A brake cable's housing ends in this part, which sits on one arm of a bicycle's caliper brake. Raising it takes up cable as the pads wear.

- The arm's eye has a hole 6.15 mm wide and 4.95 mm across its two flat sides, 9.5 mm long.
- A hand nut, M6 x 1 and 5 mm thick, rests on the eye's face and raises the part by at least 5 mm. The part must not turn with it.
- Housing: 5 mm outside, pushing toward the eye with 600 N.
- Wire: 1.6 mm, running through and leaving up to 5 degrees off the axis.
- At full lift the part must still be well guided in the eye.
- Spray and salt; 60,000 a year.

The threaded shank is 18.5 mm long: 5 mm for the nut, 1.5 mm of gap under the head, 6 mm of lift and 6 mm that is still in the eye at full lift. Nothing stops the nut there, and another 6 mm of winding would draw the barrel out of the eye. The brake's instructions must therefore limit the gap between nut and head to 7.5 mm, and have further wear taken up where the wire is clamped. Two flats, 4.8 mm apart, fit the eye and stop the barrel turning. They go no deeper than the thread's root, so they cost little strength, and they start 5 mm below the head.

The head is a cone 11 mm long, from 8.8 to 7.2 mm. Its seat, 5.2 mm wide and 8 mm deep, takes the housing and leaves a 1 mm wall at the mouth. A 2.5 mm hole passes the wire and flares to 3.5 mm at the exit, so that a wire leaving at an angle doesn't bend over a sharp edge.

I use C10C, a soft heading steel: the head and its seat are upset, the thread is rolled, the flats are milled and the hole drilled. Nickel plating protects it.

The part in FreeCAD (millimetres):

```python
"""Adjuster barrel."""

import FreeCAD as App
import Part
from FreeCAD import Vector

M6_PITCH = 1
M6_BLANK = 6 - 0.65 * M6_PITCH
CONE_L, CONE_D, CONE_TIP_D = 11, 8.8, 7.2
BARREL_D = 6
BARREL_AF = 4.8
BARREL_L = 18.5
HOUSING_D, HOUSING_DEPTH, WIRE_HOLE, WIRE_MOUTH = 5.2, 8, 2.5, 3.5
WHEEL_T = 5

profile = [
    (0, -BARREL_L),
    (BARREL_D / 2 - 0.6 * M6_PITCH, -BARREL_L),
    (BARREL_D / 2, -BARREL_L + 0.6 * M6_PITCH),
    (BARREL_D / 2, -M6_PITCH),
    (M6_BLANK / 2, -M6_PITCH),
    (M6_BLANK / 2, 0),
    (CONE_D / 2, 0),
    (CONE_TIP_D / 2, CONE_L),
    (0, CONE_L),
]

flats = [
    Part.makeBox(BARREL_D, 2, BARREL_L, Vector(-BARREL_D / 2, y, -WHEEL_T - BARREL_L))
    for y in (-BARREL_AF / 2 - 2, BARREL_AF / 2)
]

points = [Vector(r, 0, z) for r, z in profile]
barrel = Part.Face(Part.makePolygon(points + points[:1]))
barrel = barrel.revolve(Vector(0, 0, 0), Vector(0, 0, 1), 360)
for flat in flats:
    barrel = barrel.cut(flat)

bottom = Vector(0, 0, -BARREL_L)
barrel = barrel.cut(Part.makeCylinder(WIRE_HOLE / 2, BARREL_L + CONE_L, bottom))
barrel = barrel.cut(Part.makeCone(WIRE_MOUTH / 2, 0, WIRE_MOUTH / 2, bottom))
# seat for 5 mm brake housing
barrel = barrel.cut(
    Part.makeCylinder(HOUSING_D / 2, HOUSING_DEPTH, Vector(0, 0, CONE_L - HOUSING_DEPTH))
)

result = barrel
Part.show(result)
```
